- Closes the back of a robot's wrist housing, keeps its gear grease in and gives access to the gears.
- Datum: the bend axis.
- The housing's flat back face lies 80 mm behind it, an octagon 152 mm wide and 150 mm high. Its opening runs from 50 mm on one side of the middle to 33 mm on the other, and is 112 mm high. The gears reach only 35 mm behind the axis, and nothing else needs room behind the back face.
- The wrist bends 130° either way between two prongs, whose inner faces are 84 mm from the middle. The screw heads on a fixed lid stand 231 mm from the bend axis.
- No working load, only knocks; oil mist outside.
- Weight at the wrist costs payload.
- 500 a year.

The part is a flat lid that must be light and tight, so it needs neither pattern nor die. I cut it from 12 mm aluminium plate, EN AW-5083 with both faces milled, and paint all but the joint face and the seats of the screws' heads.

The lid follows the housing's octagon and leaves 8 mm to each prong. Its 12 mm keep the joint closed up the sides, where the screws stand 134 mm apart. The screws' heads swing at about 121 mm, 110 mm clear of the fixed lid's screws.

A dome would hold nothing, as the gears end 45 mm inside the housing. A cast cap with a dome that runs to 195 mm from the bend axis would weigh 1.33 kg; the flat lid weighs 0.68 kg, which spares the wrist 0.65 kg.

One milled face of the plate takes the joint with sealant. Four M6 screws sit above and below the opening, 67 mm from the middle, where the housing's rim is 19 mm wide. Their heads bear on the plate's other milled face and need no spot faces.

The part in OpenSCAD (millimetres):

```openscad
// Wrist cap.

$fn = 96;

SIDES = [1, -1];
M6_CLEARANCE = 6.6;

HOUSING_BACK = 80;
HOUSING = [76, 75];  // half width and half height
HOUSING_CUT = 26;
HOUSING_R = 10;
WRIST_CAP_T = 12;  // plate with both faces milled
WRIST_CAP_BOLTS = [36, 67];

// An octagon of half sizes x and y, with its corners cut off and rounded.
module octagon(x, y, cut, r) {
    offset(r = r)
        offset(delta = -r)
            polygon([
                for (s = SIDES, p = [[x, cut - y], [x, y - cut], [x - cut, y], [cut - x, y]])
                    s * p
            ]);
}

// The section lies in (y, z) and runs along x.
translate([HOUSING_BACK, 0, 0])
    rotate([90, 0, 90])
        linear_extrude(height = WRIST_CAP_T)
            difference() {
                octagon(HOUSING[0], HOUSING[1], HOUSING_CUT, HOUSING_R);
                for (a = SIDES, b = SIDES)
                    translate([a * WRIST_CAP_BOLTS[0], b * WRIST_CAP_BOLTS[1]])
                        circle(d = M6_CLEARANCE);
            }
```
